This is the rear cover of a robot hand. It protects a circuit board and its leads, and must leave room for a motor that moves. Indoor use, handling loads only.

From the hand's datum (x to the thumb, y to the back, z up):
- Frame: rear face y = 17.5, M2 threads at x/z -22/93, 18/93.5 and -28/33.5. The circuit board behind it spans x -33.3 to 34.8 and z 37.3 to 74.5, with its rear face at y = 19.6. Leads reach y = 22.5; the moving motor's own lead reaches y = 34.3.
- Front cover: joint at y = -1.
- Wrist flange: top z = 12, x -26.5 to 31, y -21.5 to 29, with a 1.3 mm register step.
- Moving motor: 13 mm diameter, parallel to y, tail at y = 35. Its axis starts at x/z 14.5/26.5 and turns about 26.5/31.5 from -11.5° to 34.5°; positive angles lower it.
- M8 panel plug at x/z -10/26, seated at y = 23; its nut needs fingers or a spanner.
- A 1.5 mm key enters along x at y 6.2, z 43.5.
- Thumb: rises into an arch in the palm's side, beyond x = 31, from z 17 to 51 and back to y = 1.
- Finger cases: x -32, -12, 8 and 28, back to y = 8.9, and to y = 13 from 7.2 mm below their roots down. All but the third rock sideways, away from it, by 20°, 12° and 12°, about axes 15 mm below their roots at z 100, 103 and 103; the third root is at 108.

Depth limit y = 42. Yearly need: 300.

Most of the cover can lie close to the board; only the motor's tail needs more depth. So I keep the main skin within y = 31 and add a local bulge that follows the motor's arc. It leaves 0.8 mm behind the motor, has a 1.4 mm wall, which thins to 0.9 mm at its rounded rim, and ends at y = 37.2. Making the whole back that deep would thicken the palm for one 13 mm motor.

The bulge's outer side runs straight between three points of the arc, which takes 0.26 mm from the gap beside the motor at 0° and 23°. Printing can be out by 0.3 mm and the screws' play lets the cover shift by 0.2 mm, 0.5 mm in all. A gap of 0.4 mm would fall to 0.14 mm there, and the motor could rub; 0.8 mm leaves 0.54 mm. With this gap the bulge would reach down to z = 11.9, into the wrist flange, so I cut it off at z = 12.1, level with the cover's lower edge. That leaves 1.2 mm of wall under the motor's room.

PA12 powder printing forms the bulge, the finger pockets and the inner bosses in one piece, without a mould. The general wall is 1.6 mm.

Three 6.4 mm bosses stand on the frame, with screw heads recessed to y = 21.3. A 14 mm opening surrounds the plug, and a 2.8 mm hole in the side guides the key. Pockets at the top let the finger cases rock. The edge stops at y = -0.9, which leaves a narrow seam to the front cover; the thumb's arch cuts it back to y = 1.

The model, in build123d:

```python
"""Back cover."""

import math
from functools import cache
from build123d import *

EYE = "eye"
FINGER_PITCH, LITTLE_X, FINGER_Y = 20, -32, -7
FINGERS = {"little": ("short", 100, 2.5, 20, -1), "ring": ("standard", 103, 2, 12, -1),
           "middle": ("long", 108, 0, 0, 0), "index": ("standard", 103, 2, 12, 1)}
SWING_AT = (26.5, -11.5, 26.5)
ROTATION_RISE = 5  # rotation axis over the moving motor's axis where that starts
ROTATION_RANGE = (-10, 33)
LEAD = 0.3  # room behind the finger cases
CLEAR = {1.6: 1.8, 2: 2.4, 3: 3.4}
PAN_HEAD = {1.6: (3.2, 1.3), 2: (4, 1.6), 3: (5.6, 2.4)}  # ISO 7045
MODULE = 0.5
WORM_D = 6
KEY_WAY = 2.4
FINGER_TEETH, BASE_TEETH, WHEEL_WIDTH = 30, 36, 5
FINGER_CENTRES, BASE_CENTRES = ((WORM_D + MODULE * teeth) / 2 for teeth in (FINGER_TEETH, BASE_TEETH))
BASE_FOOT = -10.5
BASE_MOTOR = (13, 16, 13, 36)
JAW_LENGTH = 4.7
OVERRUN = 1.5  # degrees from the end of a range to its metal stop
SLIDE = 0.2  # what the key's hole adds to KEY_WAY on each side, and what the bulge's wall is thinner by
BOSS_GAP = 0.3
CARRIER_BACK = BASE_FOOT - JAW_LENGTH
FOOT_TOP = 12
FRAME_FRONT = 13
FRAME_BACK = 17.5
BRIDGE_BACK = -12.1
BACK_SCREWS = [(-22, 93), (18, 93.5), (-28, 33.5)]
PLUG_AT = (-10, 26)
PLUG_WELL = 14
WALL, SEAM, PARTING = 1.6, 0.1, -1
FOOT = (FOOT_TOP, -26.5, 31, -21.5, 29, 1, 0.8, 0.88, 0)
HEEL = [(FOOT_TOP + SEAM, *FOOT[1:]), (17, -31.5, 35, -23.3, 30.4, -1, 0.82, 0.88, 0), (23, -36, 38.5, -24.6, 31, -3, 0.84, 0.88, 0),
        (30, -38.5, 40.5, -25.3, 31, -5, 0.86, 0.88, 0), (38, -39, 41, -25.5, 31, -6, 0.88, 0.88, 0)]
PALM = [HEEL[-1], (56.5, -40.5, 41, -23, 30, -6, 0.92, 0.9, 0), (82.5, -43, 42.5, -23.5, 26.5, -6, 0.95, 0.95, 0.17)]
BAND_TOP = (97.6, -41.5, 41, -20.5, 22, -6, 0.95, 0.92, 0.3)
RIB_HEIGHT, RIB_PROUD, BAND_WALL, WEB_END = 4.8, 0.6, 1.4, -6
FINGER_POCKETS = {"little": (-8.4, 8.8), "ring": (-9, 8.8), "middle": (-7.4, 8.5), "index": (-7.4, 10.4)}
BACK_SCREW_SEAT = 21.3
BLISTER_ROOM = 0.8  # round the swing motor's tail; 0.54 is left where the bulge runs straight
BAND_BLEND = 1


def turned(point, angle):
    c, s = math.cos(math.radians(angle)), math.sin(math.radians(angle))
    return point[0] * c - point[1] * s, point[0] * s + point[1] * c


def outline(*nodes):
    """A face of lines and tangent arcs through corners and round eyes, counter-clockwise."""
    circles = [(Vector(*node[:2]), node[2] if EYE in node else 0) for node in nodes]
    runs = []
    for (a, ra), (b, rb) in zip(circles, circles[1:] + circles[:1]):
        out = (b - a).normalized().rotate(Axis.Z, -math.degrees(math.acos((ra - rb) / (b - a).length)))
        runs.append([a + out * ra, b + out * rb])
    ways, arcs = [(b - a).normalized() for a, b in runs], []
    for k, node in enumerate(nodes):
        if len(node) == 3:
            back = node[2] * math.tan(math.radians(ways[k - 1].get_angle(ways[k])) / 2)
            runs[k - 1][1] -= ways[k - 1] * back
            runs[k][0] += ways[k] * back
        if len(node) > 2:
            arcs.append(Edge.make_tangent_arc(runs[k - 1][1], ways[k - 1], runs[k][0]))
    return Face(Wire([Edge.make_line(a, b) for a, b in runs if (b - a).length > 1e-6] + arcs))


def box(u0, u1, v0, v1, r=0):
    return outline(*((u, v, r) if r else (u, v) for u, v in ((u0, v0), (u1, v0), (u1, v1), (u0, v1))))


def disc(centre, r):
    return Pos(*centre) * Face(Wire.make_circle(r))


def level(axis, at):
    """The sketch plane across an axis: (y, z) for x, (x, z) for y, (x, y) for z."""
    return {"x": Plane.YZ.offset(at), "y": Plane.XZ.offset(-at), "z": Plane.XY.offset(at)}[axis]


def along(axis, sign=1):
    return Vector(*(math.copysign(1, sign) * (axis == name) for name in "xyz"))


def pad(axis, sketch, start, end, mode=Mode.ADD):
    extrude(level(axis, start) * sketch, amount=abs(end - start), dir=along(axis, end - start), mode=mode)


def pocket(axis, sketch, start, end):
    pad(axis, sketch, start, end, Mode.SUBTRACT)


def spin(axis, centre, start, sign, profile, mode=Mode.ADD):
    """Revolves a profile of (radius, depth) about an axis through centre, from start in the direction of sign."""
    mouth = Plane(level(axis, start).from_local_coords(centre), z_dir=along(axis, sign))
    revolve(mouth * (Plane.XZ * outline(*profile)), Axis(mouth.origin, mouth.z_dir), mode=mode)


def holes(axis, centres, d, start, end, lead=0):
    """Holes from start to end, with a 90 degree chamfer or countersink at the mouth."""
    r, depth = d / 2, abs(end - start)
    mouth = [(r + lead, 0), (r, lead)] if lead else [(r, 0)]
    for centre in centres:
        spin(axis, centre, start, end - start, [(0, 0), *mouth, (r, depth), (0, depth)], Mode.SUBTRACT)


def section(z, x0, x1, y0, y1, mid, front, back, slope):
    x = (x0 + x1) / 2
    ring = [Vector(u, v, z + slope * v) for u, v in ((x1, mid), (x1, y1), (x, y1), (x0, y1), (x0, mid), (x0, y0), (x, y0), (x1, y0), (x1, mid))]
    quarters = [(*ring[2 * k:2 * k + 3], full) for k, full in enumerate((back, back, front, front))]
    return Wire([Edge.make_bezier(a, a + (corner - a) * full, b + (corner - b) * full, b) for a, corner, b, full in quarters])


def skin(rows, ruled=False):
    return Solid.make_loft([section(*row) for row in rows], ruled)


def inset(row, by, lift=0):
    return (row[0] + lift, row[1] + by, row[2] - by, row[3] + by, row[4] - by, *row[5:])


def inside(rows, wall):
    """The rows of the room behind a wall of even thickness."""
    room = []
    for k, row in enumerate(rows):
        a, b = rows[max(k - 1, 0)], rows[min(k + 1, len(rows) - 1)]
        room.append((row[0], *(row[i] + (-1) ** (i + 1) * wall * math.hypot(1, (b[i] - a[i]) / (b[0] - a[0])) for i in range(1, 5)), *row[5:]))
    return room


FINGER_X = {name: LITTLE_X + k * FINGER_PITCH for k, name in enumerate(FINGERS)}
ROTATION_AXIS = (SWING_AT[0], SWING_AT[2] + ROTATION_RISE)
ROTATION_Y = SWING_AT[1] - CARRIER_BACK + WHEEL_WIDTH / 2


@cache
def palm_body(wall=0):
    """The palm's outer body with the rib of its knuckle band, or the room inside it, which is open at the wrist."""
    heel, rim = inside(HEEL, wall), PALM[-1]
    rib = [] if wall else [inset(rim, -RIB_PROUD, lift) for lift in (RIB_PROUD, RIB_HEIGHT - RIB_PROUD)]
    top = inset(BAND_TOP, BAND_WALL * wall / WALL, -BAND_WALL * wall / WALL)
    with BuildPart() as body:
        add(skin(heel))
        add(skin([heel[-1], *(inset(row, wall) for row in PALM[1:]), *rib, inset(rim, wall, RIB_HEIGHT), top], ruled=True))
        if not wall:
            fillet(body.faces().sort_by(Axis.Z)[-1].edges(), BAND_BLEND)
    return body.part


@cache
def palm_shell():
    """Both covers as one, with the collar of the middle finger, four finger pockets, and the side arch that the thumb rises into."""
    middle, front, back = FINGER_X["middle"], FINGER_Y - 10, FINGER_Y + 16.5
    with BuildPart() as shell:
        add(palm_body())
        add(skin([(90, middle - 8.8, middle + 9.8, front - 2, back + 2, -4, 0.98, 0.98, 0), (98.5, middle - 8.4, middle + 9.5, front, back + 1, -4, 0.98, 0.98, 0.15)]))
        add(palm_body(WALL), mode=Mode.SUBTRACT)
        pad("x", outline((-19.8, 90), (BRIDGE_BACK - 1, 90), (BRIDGE_BACK - SLIDE, 90.8), (WEB_END, 90.8), (WEB_END, 95.5), (-19.8, 91)),
            LITTLE_X + 6, FINGER_X["ring"] - 6)  # rib under the slimmest web
        for name, (left, right) in FINGER_POCKETS.items():
            x, (start, end) = FINGER_X[name], (front + 2, FRAME_FRONT + LEAD) if name == "middle" else (front, back)
            pocket("z", outline((x + left, start, 5), (x + right, start, 5), (x + right, end, 1), (x + left, end, 1)), 88, 110)
        for name, start in (("ring", WEB_END), ("index", PARTING)):  # the webs end between the fingers
            pocket("z", box(LITTLE_X, FINGER_X[name], start, back), 88, 110)
        pocket("z", box(LITTLE_X - 8.7, LITTLE_X, 6, FRAME_FRONT + LEAD), 84.8, 92)
        pocket("x", outline((FINGER_Y - 6, 87.6, 2), (back, 89.3, 2), (back + 3.8, 91.5, 1), (back + 3.8, 110), (FINGER_Y - 10, 110)), -50, LITTLE_X)
        pocket("x", outline((-19, 17, 2), (-0.5, 17, 4), (1.5, 51, 9), (-18, 51, 9), (-20, 37, 10)), 31, 50)
    return shell.part


def cover_bosses(centres, start, end):
    """Screw bosses from the frame out into the palm's wall."""
    with BuildPart() as bosses:
        for centre in centres:
            pad("y", disc(centre, 3.2), start, end)
        add(palm_body(WALL / 2), mode=Mode.INTERSECT)
    return bosses.part


def blister(wall):
    """The room that the swing motor's tail and its lead sweep as the thumb rotates, with a wall round it."""
    ends = [turned((-BASE_CENTRES, -ROTATION_RISE), angle) for angle in (ROTATION_RANGE[0] - OVERRUN, ROTATION_RANGE[1] + OVERRUN)]
    middle, r = turned((-BASE_CENTRES, -ROTATION_RISE), sum(ROTATION_RANGE) / 2), BASE_MOTOR[2] / 2 + BLISTER_ROOM + wall
    plan = outline((*ends[0], r, EYE), (*middle, r, EYE), (*ends[1], r, EYE), (-3, 0, 3 + wall, EYE))
    with BuildPart() as room:
        pad("y", Pos(*ROTATION_AXIS) * plan, FRAME_BACK, SWING_AT[1] - BASE_FOOT + BASE_MOTOR[3] + BLISTER_ROOM + wall)
        if wall:
            fillet(room.faces().sort_by(Axis.Y)[-1].edges(), 2.5)
    return room.part


with BuildPart() as bulge:
    add(blister(WALL - SLIDE))
    split(bisect_by=level("z", FOOT_TOP + SEAM), keep=Keep.TOP)  # clear of the wrist flange
    add(palm_body(WALL / 2), mode=Mode.SUBTRACT)
with BuildPart() as cover:
    add(palm_shell())
    split(bisect_by=level("y", PARTING + SEAM), keep=Keep.BOTTOM)
    add(bulge.part)
    add(blister(0), mode=Mode.SUBTRACT)
    add(cover_bosses(BACK_SCREWS, FRAME_BACK, 35))
    holes("y", BACK_SCREWS, PAN_HEAD[2][0] + BOSS_GAP, 35, BACK_SCREW_SEAT)
    holes("y", BACK_SCREWS, CLEAR[2], BACK_SCREW_SEAT, FRAME_BACK)
    holes("y", [PLUG_AT], PLUG_WELL, 35, FRAME_BACK)
    holes("x", [(ROTATION_Y, ROTATION_AXIS[1] + BASE_CENTRES)], KEY_WAY + 2 * SLIDE, 50, ROTATION_AXIS[0])  # for the rotation worm's release key

result = cover.part
```
